A ring track for a saw carriage stands above a robot's cage on struts. At front and rear, two sloping struts and this level bar form a hoop, and a post on the bar's middle carries the ring.

- Struts: 25.4 mm tube, 32.5 degrees off vertical, falling outward. Their axes meet the bar's axis at points 486.3 mm apart.
- Post: 25.4 mm tube, notched to sit on a round bar of the same diameter.
- Guard strips, 38 mm wide, are welded on top, 172 mm (front) or about 215 mm (rear) from the middle.
- Load: 400 N down at the middle, when the mast leans out over this side.
- Room: the carriage sweeps past 26 mm above the bar's axis. The trunk, up to 225 mm in radius, has its axis 294 mm away.
- Four a year, all joints welded, outdoors.

The post is notched for a 25.4 mm round, and the struts have that diameter too, so the bar is 25.4 mm tube. Its top then stands 12.7 mm above the axis, which leaves 13 mm under the carriage for the guard strips.

Unlike the struts, the bar is loaded mainly in bending. Treated as simply supported, it sees 400 × 486 ÷ 4 = 49 N m. With a 2 mm wall the section modulus is 798 mm³, which gives 61 MPa. Welded 6061-T6 keeps a yield of roughly 115 MPa, and the post's weld sits exactly where the bending is greatest.

The bar meets each strut at 57.5 degrees off its own line. Both tubes are cut at half of that, 28.75 degrees, so their oval ends match. Two saw cuts make the piece: about 500 mm along the top and 472 mm underneath.

The part in build123d (millimetres):

```python
"""Hoop bar. Its axis runs along x, from one strut's axis at x = 0 to the other's; its top, the longer side, faces -Y."""

from math import cos, radians, sin, tan
from build123d import *

SIDE_X = 375
TUBE_D = 25.4
HOOP_WALL = 2
STRUT_LEAN, KNEE_Z, HOOP_Z = 32.5, 925, 1132
HOOP_X = SIDE_X - (HOOP_Z - KNEE_Z) * tan(radians(STRUT_LEAN))
CUT = Mode.SUBTRACT


def polar(r, angle):
    return r * cos(radians(angle)), r * sin(radians(angle))


def tube(d, wall, length, start=0, end=0):
    """A tube along x from 0 in the open part, its ends mitred by start and end degrees."""
    with BuildSketch(Plane.YZ.offset(-d)) as section:
        Circle(d / 2)
        if wall:
            Circle(d / 2 - wall, mode=CUT)
    extrude(section.sketch, length + 2 * d)
    split(bisect_by=Plane((0, 0, 0), z_dir=(*polar(1, -start), 0)), keep=Keep.TOP)
    split(bisect_by=Plane((length, 0, 0), z_dir=(*polar(1, -end), 0)), keep=Keep.BOTTOM)


d = TUBE_D
wall = HOOP_WALL
length = 2 * HOOP_X
start = (90 - STRUT_LEAN) / 2
end = (STRUT_LEAN - 90) / 2

with BuildPart() as p:
    tube(d, wall, length, start, end)

result = p.part
```
